- Job: hold the encoder battery pack down in the connector box of a robot's base. The box doesn't move, but it feels the arm's vibration.
- Datum: the tops of two cast bosses, 82 mm apart, each with an M4 thread. The pack sits midway between them. Heights are counted from these tops, away from the box's floor, which stands upright in the robot with the two bosses side by side, so the pack's weight acts along its width.
- Pack: 54 mm long (in line with the bosses), 30 wide, 15 high, weighing 40 g. Its underside should end up level with the boss tops.
- A foam pad under the pack, 40 x 24 mm and glued to the floor, is 12 mm thick when free and 8 mm in place, so it pushes the pack away from the floor, against the strap.
- Once the box is open, a fitter changes the pack on site with one hex key.
- Indoors, in a closed box. 800 a year.

The foam does the clamping, so the strap only has to stop the pack at the right height. It is a hat shape: feet on the two bosses, legs up past the pack's ends, and a bridge whose underside is 15 mm above the boss tops. With the feet screwed down, the pack is level with the boss tops and the foam is squeezed to 8 mm.

I cut it from 1 mm DC01 sheet by laser and bend it four times, with 1 mm inside radius; this needs no tool of its own. Zinc plating protects it. The strip is 20 mm wide, narrower than the pack, so the sides stay open to fingers. That way only friction carries the pack's weight of 0.4 N. Even a soft foam, at some 5 kPa when squeezed by a third, presses with about 5 N on its 40 x 24 mm; with a friction coefficient of 0.3 at both foam and strap that holds 2.9 N, some seven times the weight.

The legs stand 57 mm apart inside, which leaves 1.5 mm at each end of the pack for its tolerance and the bends'. Each foot has a 4.5 mm hole at 41 mm from the middle and ends at 47 mm, leaving 3.75 mm of metal beyond the hole.

CAD program (build123d, mm):

```python
"""Battery strap."""

from typing import NamedTuple
from build123d import *

X, Y, Z = Vector(1, 0, 0), Vector(0, 1, 0), Vector(0, 0, 1)
LEAD = 0.8  # lead-in of seats
PITCH = {3: 0.5, 4: 0.7, 5: 0.8, 6: 1, 8: 1.25, 10: 1.5, 12: 1.75}
CLEAR = {3: 3.4, 4: 4.5, 5: 5.5, 6: 6.6, 8: 9, 10: 11, 12: 13.5}


def facing(way, x=0, y=0, z=0):
    """The plane through x, y, z that looks along way."""
    return Plane((x, y, z), x_dir=Y if abs(way.X) > 0.9 else X, z_dir=way)


def at(plane, point, z=0):
    return Plane(plane.location * Pos(*point, z))


class Seat(NamedTuple):
    """A machined round face or bore, from top down to floor in its plane; cored: the hole that is there before."""
    name: str
    plane: Plane
    d: float
    top: float
    floor: float
    cored: float = 0
    fit: bool = False


class Pocket(NamedTuple):
    """A milled rectangle with round corners, from top down to floor in its plane."""
    name: str
    plane: Plane
    x: tuple
    y: tuple
    r: float
    top: float
    floor: float


class Holes(NamedTuple):
    """kind: drill, ream, sink (flat bottom), cone (ends in the drill's point) or tap (d and depth are the thread's); deep: of a tap's core hole, or of a drill's point."""
    name: str
    plane: Plane
    points: list
    kind: str
    d: float
    depth: float
    deep: float = 0
    pitch: float = 0

    @property
    def lead(self):
        return self.pitch or PITCH[self.d]

    @property
    def core(self):
        return round(self.d - self.lead + 0.001, 1)

    @property
    def core_depth(self):
        return self.deep or self.depth + 2.5 * self.lead


BATTERY_SIZE = (54, 30, 15)
STRAP_T = 1
STRAP_WIDE = 20
STRAP_HOLES = [(-41, 0), (41, 0)]


def turned(profile, plane=Plane.XY, rounds=()):
    """A profile of (r, z), turned about the plane's z; rounds: (corner's number, radius)."""
    with BuildPart() as piece:
        with BuildSketch(Plane(plane.origin, plane.x_dir, -plane.y_dir)) as section:
            Polygon(*profile, align=None)
            for corner, radius in rounds:
                fillet(section.vertices().sort_by_distance(profile[corner])[0], radius)
        revolve(axis=Axis(plane.origin, plane.z_dir))
    return piece.part


def bar(plane, size, start, end, r=0, taper=0):
    """A rectangle about the plane's origin, extruded from start to end; taper narrows it on the way."""
    with BuildPart() as piece:
        with BuildSketch(plane.offset(start)):
            RectangleRounded(*size, r) if r else Rectangle(*size)
        extrude(amount=end - start, taper=taper)
    return piece.part


def machine(*features):
    """Takes seats, pockets and holes out of the piece that is being built."""
    for f in features:
        if isinstance(f, Seat):
            r = f.d / 2
            mouth = [(r, f.top - LEAD), (r + LEAD, f.top)] if f.fit else [(r, f.top)]
            add(turned([(0, f.floor), (r, f.floor), *mouth, (0, f.top)], f.plane), mode=Mode.SUBTRACT)
        elif isinstance(f, Pocket):
            add(bar(at(f.plane, (sum(f.x) / 2, sum(f.y) / 2)), (f.x[1] - f.x[0] + 0.002, f.y[1] - f.y[0] + 0.002), f.floor, f.top, f.r), mode=Mode.SUBTRACT)
        else:
            core = [(f.core / 2, -f.depth), (f.core / 2, -f.core_depth), (0, -f.core_depth)] if f.kind == "tap" else [(0, -(f.deep or f.depth + 0.3 * f.d * (f.kind == "cone")))]
            hole = turned([(0, 0), (f.d / 2, 0), (f.d / 2, -f.depth), *core])
            add([hole.moved(at(f.plane, p).location) for p in f.points], mode=Mode.SUBTRACT)


STRAP_BEND, STRAP_INSIDE, STRAP_END = 1, BATTERY_SIZE[0] / 2 + 1.5, 47

x, top = STRAP_INSIDE + STRAP_T / 2, BATTERY_SIZE[2] + STRAP_T / 2
with BuildPart() as strap:
    with BuildSketch(Plane.XZ):
        with BuildLine():
            FilletPolyline((-STRAP_END, STRAP_T / 2), (-x, STRAP_T / 2), (-x, top), (x, top), (x, STRAP_T / 2), (STRAP_END, STRAP_T / 2), radius=STRAP_BEND + STRAP_T / 2)
            offset(amount=STRAP_T / 2, side=Side.BOTH, kind=Kind.INTERSECTION)
        make_face()
        Rectangle(2 * STRAP_END, 4 * top, mode=Mode.INTERSECT)
    extrude(amount=STRAP_WIDE / 2, both=True)
    machine(Holes("screws", facing(Z, z=2), STRAP_HOLES, "drill", CLEAR[4], 3))

result = strap.part
```
